Our pool cleaner's debris bag is sewn from two mesh panels, left and right, that meet in a flat seam. The seam needs a binding to carry the stitches.

In the plane of the seam, with x forward and z up from the top of the bag's neck, it runs through (31, 3), (36, 62), (30, 116), (20, 192), (4, 246), (−36, 294), (−120, 320), (−160, 327) and (−181, 324), and ends at (−179, 300). There the bag's opening begins, with tape 16 mm wide along the seam. At the start the binding must not stick out over the neck, which is 67.6 mm across.

The bag holds 0.5 kg of wet debris, is rinsed and squeezed by hand, and lives in chlorine and sun. 60,000 bags a year.

The seam lies in one plane, so the binding can be cut flat to its curve. A straight tape would pucker at the top, where the seam turns from upright to level. At this volume a steel-rule die cuts the whole strip, about 480 mm along the seam, in one stroke.

It is a 1 mm coated polyester fabric that lies between the two panels. Polyester stands chlorine and sun better than nylon, and the coating keeps the die-cut edges from fraying when the bag is squeezed. The strip reaches 5 mm inside the seam line, for the stitches, and 7 mm outside, which leaves a firm edge round the bag.

At the neck the outer part runs out to nothing, so nothing sticks out over the rim. Toward the opening it narrows to 3 mm, where the closing tape takes over. The corners are blended with radii so that the cut edge has no point from which it could tear.

CAD program (FreeCAD, mm):

```python
"""Bag welt, drawn flat: x is forward as in the brief, y is the brief's z, and the thickness lies evenly about z = 0."""

import math
import FreeCAD as App
import Part
from FreeCAD import Vector

BAG_CUFF = 9
BAG_ROWS = [
    ((-31.3, -BAG_CUFF), (31.3, -BAG_CUFF), 31.4, 1, 0), ((-31.3, -3), (31.3, -3), 31.4, 1, 0), ((-31.3, 2), (31.3, 3), 31.4, 1, 0), ((-36, 11), (29, 18), 28, 1.1, 0.8),
    ((-56, 17), (32, 38), 28, 1.2, 0.98), ((-92, 27), (36, 62), 29, 1.3, 0.98), ((-130, 45), (35, 88), 29, 1.4, 0.98), ((-160, 76), (30, 116), 28, 1.4, 0.98),
    ((-174, 96), (26, 142), 27, 1.4, 0.98), ((-172, 120), (23, 166), 26, 1.4, 0.97), ((-178, 150), (20, 192), 25, 1.4, 0.35), ((-179, 185), (15, 218), 23, 1.4, 0.1),
    ((-179, 220), (4, 246), 20, 1.5, 0), ((-179, 252), (-13, 271), 16, 1.5, 0), ((-179, 280), (-36, 294), 11, 1.6, 0), ((-179, 300), (-76, 308), 7, 1.6, 0),
    ((-180, 314), (-120, 320), 4, 1.7, 0), ((-181, 324), (-160, 327), 1.4, 1.7, 0),
]
WELT_T = 1
WELT_W = 7
CUFF_ROWS = 2
OPENING_ROWS = (10, 15)


def plan(corners, radii, z=0):
    """A polygon with round corners at height z."""
    points = [Vector(x, y, z) for x, y in corners]
    bends = []
    for before, here, after, radius in zip(points[-1:] + points, points, points[1:] + points[:1], radii):
        if radius:
            u, v = (here - before).normalize(), (after - here).normalize()
            half = u.getAngle(v) / 2
            leg = radius * math.tan(half)
            bends.append([here - u * leg, here + (v - u).normalize() * (radius / math.cos(half) - radius), here + v * leg])
        else:
            bends.append([here])
    edges = []
    for bend, following in zip(bends, bends[1:] + bends[:1]):
        if len(bend) > 1:
            edges.append(Part.Arc(*bend).toShape())
        edges.append(Part.LineSegment(bend[-1], following[0]).toShape())
    return Part.Face(Part.Wire(edges))


def welt_outline():
    """The edges of the binding that runs round the seam, as far as the opening: corners, and the radii that blend them."""
    rear, front = [[Vector(*row[k], 0) for row in BAG_ROWS[CUFF_ROWS:]] for k in (0, 1)]
    seam = front + rear[::-1]
    widths = [0, 4] + [WELT_W] * (len(front) - 1) + [3] * 7 + [5, WELT_W + 2, WELT_W, WELT_W, WELT_W, 5, 2, 0]
    outer, inner = [], []
    for before, here, after, width in zip(seam[:1] + seam, seam, seam[1:] + seam[-1:], widths):
        way = ((after - here).normalize() if after != here else Vector()) + ((here - before).normalize() if before != here else Vector())
        out = Vector(way.y, -way.x, 0).normalize()
        outer.append(here + out * width)
        inner.append(here - out * 5)
    span = slice(0, CUFF_ROWS - OPENING_ROWS[1])
    points, outline = outer[span] + inner[span][::-1], []
    for before, here, after in zip(points[-1:] + points, points, points[1:] + points[:1]):
        turn, leg = (here - before).getAngle(after - here), 0.45 * min((here - before).Length, (after - here).Length)
        outline.append((round(here.x, 1), round(here.y, 1), int(leg / math.tan(turn / 2)) if math.degrees(turn) > 3 else 0))
    return outline


outline = welt_outline()
thickness = WELT_T

welt = plan([corner[:2] for corner in outline], [corner[2] for corner in outline], -thickness / 2).extrude(Vector(0, 0, thickness))

result = welt
Part.show(result)
```
